This part closes the motor of a robot's wrist joint, carries the shaft's rear bearing and guides the brake pin.

- Datum: the open rim of the stator's cup, 50.05 mm bore, on the motor axis; up is away from the motor.
- Copper windings rise to −1.5, between 36 and 45 mm diameter.
- Inside them turns the rotor, 33.8 mm across, up to −3.5.
- The joint's housing surrounds cup and shield with a bore of 70 mm.
- Bearing: 26 x 5 mm, from −2 to 3. It slides axially against a wave spring that fills the next 0.6 mm.
- Fixing points: three M3 threads on a 62 mm circle, one of them at 180°. Hexagon standoffs for a circuit board screw in from above.
- Brake pin's bush: 10 mm outside, 8 long, 20 mm from the axis at 180°, from 1 to 9.
- A brake star, 36 mm across, turns from 9.5 upward; a clutch, 24 mm across, from 6.
- The braked star pushes the pin sideways with about 15 N.
- 12,000 a year.

A disc, a bearing hub, a pin boss and three ears at different heights would take much milling. At 12,000 a year they are die-cast in A380, and only the working faces are cut.

Shaft and stator must share one axis, or the rotor's air gap runs uneven. Pilot and bearing seat are therefore turned in one chucking. The pilot goes 2.5 mm into the cup with 0.015 mm of play on the radius. The seat is 0.01 mm over size on the radius, so the bearing can slide under its spring.

Between pilot and hub the underside is hollowed up to the rim's level, which leaves 1.5 mm over the windings. The hub ends at 5 mm, 1 mm below the clutch. The pin's boss ends at 9, because the star sweeps over it at 9.5. Its floor has a 2 mm vent, so that the pin doesn't pump air.

On top, only the three pads under the standoffs are faced, 0.3 mm proud of the plate.

The model, in FreeCAD:

```python
"""Small end shield."""

import math

import FreeCAD as App
import Part
from FreeCAD import Vector

stator_r = 25
stack = 8
cup_wall = 2.5  # round the stator
cup_top = 4.5
pilot = 2.5  # of the end shield in the cup
bearing = ("6803", 8.5, 9.94, 13, 5)  # radii of bore, inner ring and outside, width
star = (4, 18)  # arms, tip radius
post_r = 31  # circle of standoffs and lid screws
posts = (60, 180, 300)
DRAFT = 1  # die-cast walls
STACK_FOOT = -9  # the stator's shoulder
BOND = 0.025  # glue line
SLIP = 0.015  # pilots, on the radius
FLOAT = 0.01
SHIELD = 3
PRELOAD = 0.6  # wave spring behind the rear bearing, as fitted
PIN_FLOOR = 1
PIN_BUSH_D, PIN_BUSH, PIN_VENT = 10, 8, 2
PIN_BOSS = PIN_FLOOR + PIN_BUSH


def polar(r, degrees, *z):
    return (r * math.cos(math.radians(degrees)), r * math.sin(math.radians(degrees)), *z)


def plate_outline(inset, z):
    """A disc with a rounded arm to each post, drawn in by the inset."""
    r, w, f = stator_r + cup_wall - inset, 7 / 2 - inset, 2 + inset  # disc, half an arm, fillet
    d = math.degrees(math.asin((w + f) / (r + f)))
    x, y = polar(r + f, d)  # centre of the fillet
    dx, dy = polar(f, 135 - d / 2)
    step = 360 / len(posts)
    edges = []
    for a in posts:
        turn = App.Rotation(Vector(0, 0, 1), a)
        p = [turn.multVec(Vector(px, py, z)) for px, py in (
            polar(r, -d), (x + dx, -y + dy), (x, -w),
            (post_r, -w), (post_r + w, 0), (post_r, w),
            (x, w), (x + dx, y - dy), polar(r, d),
            polar(r, step / 2), polar(r, step - d),
        )]
        edges += [
            Part.Arc(p[0], p[1], p[2]).toShape(),
            Part.LineSegment(p[2], p[3]).toShape(),
            Part.Arc(p[3], p[4], p[5]).toShape(),
            Part.LineSegment(p[5], p[6]).toShape(),
            Part.Arc(p[6], p[7], p[8]).toShape(),
            Part.Arc(p[8], p[9], p[10]).toShape(),
        ]
    return Part.Wire(edges)


rear_bearing_foot = STACK_FOOT + stack + 3.5
brake_pin_at = (-star[1] - 2, 0)
shield_roof = rear_bearing_foot + bearing[4] + PRELOAD - cup_top
shield_pilot_r = stator_r + BOND - SLIP
post_places = [polar(post_r, a) for a in posts]

CLEARANCE = {2: 2.4, 3: 3.4, 4: 4.5, 5: 5.5, 6: 6.6}

seat_r, roof, pilot_r, foot = bearing[3] + FLOAT, shield_roof, shield_pilot_r, -pilot

plate_h = SHIELD - 0.3
plate = Part.makeLoft([plate_outline(0, 0), plate_outline(plate_h * math.tan(math.radians(DRAFT)), plate_h)], True, True)

# pads of the standoffs, which are faced
pads = [Part.makeCylinder(3.2, SHIELD, Vector(x, y, 0)) for x, y in post_places]

shield = plate.multiFuse(pads + [
    Part.makeCone(pilot_r - 0.3, pilot_r, 0.3, Vector(0, 0, foot)),
    Part.makeCylinder(pilot_r, pilot - 0.3, Vector(0, 0, foot + 0.3)),
    Part.makeCone(seat_r + 3, seat_r + 2.6, roof + 1.4),
    Part.makeCone(PIN_BUSH_D / 2 + 1.8, PIN_BUSH_D / 2 + 1.5, PIN_BOSS, Vector(*brake_pin_at, 0)),
]).removeSplitter()

# room for the end winding
room = Part.makeCone(stator_r - 1.2, stator_r - 1.4, pilot, Vector(0, 0, foot))
room = room.cut(Part.makeCone(seat_r + 2.6, seat_r + 3, pilot, Vector(0, 0, foot)))
shield = shield.cut(room)

# seat of the rear bearing
for tool in (
    Part.makeCone(seat_r + 0.4, seat_r, 0.4, Vector(0, 0, foot)),
    Part.makeCylinder(seat_r, roof - foot - 0.4, Vector(0, 0, foot + 0.4)),
    Part.makeCone(seat_r - 2, seat_r - 2.1, 1.4, Vector(0, 0, roof)),
):
    shield = shield.cut(tool)

# brake pin's bush and vent
shield = shield.cut(Part.makeCylinder(PIN_BUSH_D / 2, PIN_BUSH, Vector(*brake_pin_at, PIN_FLOOR)))
shield = shield.cut(Part.makeCylinder(PIN_VENT / 2, PIN_BOSS - foot, Vector(*brake_pin_at, foot)))

for x, y in post_places:
    shield = shield.cut(Part.makeCylinder(CLEARANCE[3] / 2, PIN_BOSS - foot, Vector(x, y, foot)))

result = shield.removeSplitter()
Part.show(result)
```
